Where a drone's leg meets its skid, a fitting joins two carbon tubes at right angles: the skid, 16 mm outside, runs through, and the leg, 25 × 22 mm, ends 16 mm from the skid's axis. The leg has a 4.1 mm cross hole 37 mm from that axis, square to both tubes. Foam sleeves on the skid start 96 mm to each side of the leg; a hard landing pushes up with 310 N at 20.3° to the leg, in wet grass or on concrete, and 300 fittings are needed a year.

Two crossing bores, a clamp and a pin boss in one piece would need a costly mould with cores. At 300 a year I print it in PA12, which is tough and doesn't corrode.

Along the leg the landing gives 291 N. The tube's end, 110 mm², presses on the floor of its bore with 2.6 MPa, which nylon bears easily. The leg is held over 42 mm, enough for the 108 N that push sideways.

Both bores are 0.1 mm over the tubes, with walls of 3 mm. A slit of 1.2 mm runs from the top into the skid's bore, through a web 8 mm thick. Four M3 screws through that web close it on both tubes at once.

The barrel round the skid is 56 mm long, so the skid is gripped well to each side of the leg. A boss of 11 mm carries a 4 mm pin through the leg, which keeps the skid pointing forward.

The model, in build123d:

```python
"""Tee. Skid along x, leg along y. It is slit from the top into the skid's bore, so that its screws close it on both tubes; a pin through the leg keeps it from turning."""

from build123d import *

TUBE_D = 25
M3_CLEAR = 3.4
SKID_D = 16
TEE_LENGTH, TEE_HEIGHT, TEE_WALL, TEE_STOP, TEE_SLIT, TEE_WEB, TEE_PLAY = 56, 58, 3, 16, 1.2, 4, 0.05
TEE_SCREWS = [(20, 15), (-20, 15), (20, 48), (-20, 48)]
TEE_PIN_Y = 37
TEE_BOSS_D = 11
TEE_PIN_L = 35
LEG_PIN_D = 4


def turned(profile, axis=Axis.Z):
    """The solid of revolution through (radius, station) points, about Z or X."""
    with BuildPart() as part:
        with BuildSketch(Plane.XZ):
            with BuildLine():
                Polyline([p if axis == Axis.Z else p[::-1] for p in profile], close=True)
            make_face()
        revolve(axis=axis)
    return part.part


skid, leg = SKID_D / 2 + TEE_WALL, TUBE_D / 2 + TEE_WALL
with BuildPart() as part:
    Cylinder(skid, TEE_LENGTH, rotation=(0, 90, 0))
    chamfer(part.edges().filter_by(GeomType.CIRCLE), 1)
    add(turned([(0, 0), (skid - 1, 0), (leg, TEE_STOP), (leg, TEE_HEIGHT - 1), (leg - 1, TEE_HEIGHT), (0, TEE_HEIGHT)]), rotation=(-90, 0, 0))
    with BuildSketch() as web:
        Polygon((1.5 - TEE_LENGTH / 2, 0), (TEE_LENGTH / 2 - 1.5, 0), (TEE_LENGTH / 2 - 3, TEE_HEIGHT - 3), (3 - TEE_LENGTH / 2, TEE_HEIGHT - 3), align=None)
        fillet(web.vertices().group_by(Axis.Y)[-1], 6)
    extrude(amount=TEE_WEB, both=True)
    with Locations((0, TEE_PIN_Y)):
        Cylinder(TEE_BOSS_D / 2, TEE_PIN_L)
        Hole(LEG_PIN_D / 2)
    Cylinder(SKID_D / 2 + TEE_PLAY, TEE_LENGTH, rotation=(0, 90, 0), mode=Mode.SUBTRACT)
    with Locations(Pos(0, TEE_HEIGHT) * Rot(-90, 0, 0)):
        Hole(TUBE_D / 2 + TEE_PLAY, TEE_HEIGHT - TEE_STOP)
    Box(TEE_LENGTH, TEE_HEIGHT, TEE_SLIT, align=(Align.CENTER, Align.MIN, Align.CENTER), mode=Mode.SUBTRACT)
    with Locations(TEE_SCREWS):
        Hole(M3_CLEAR / 2)

result = part.part
```
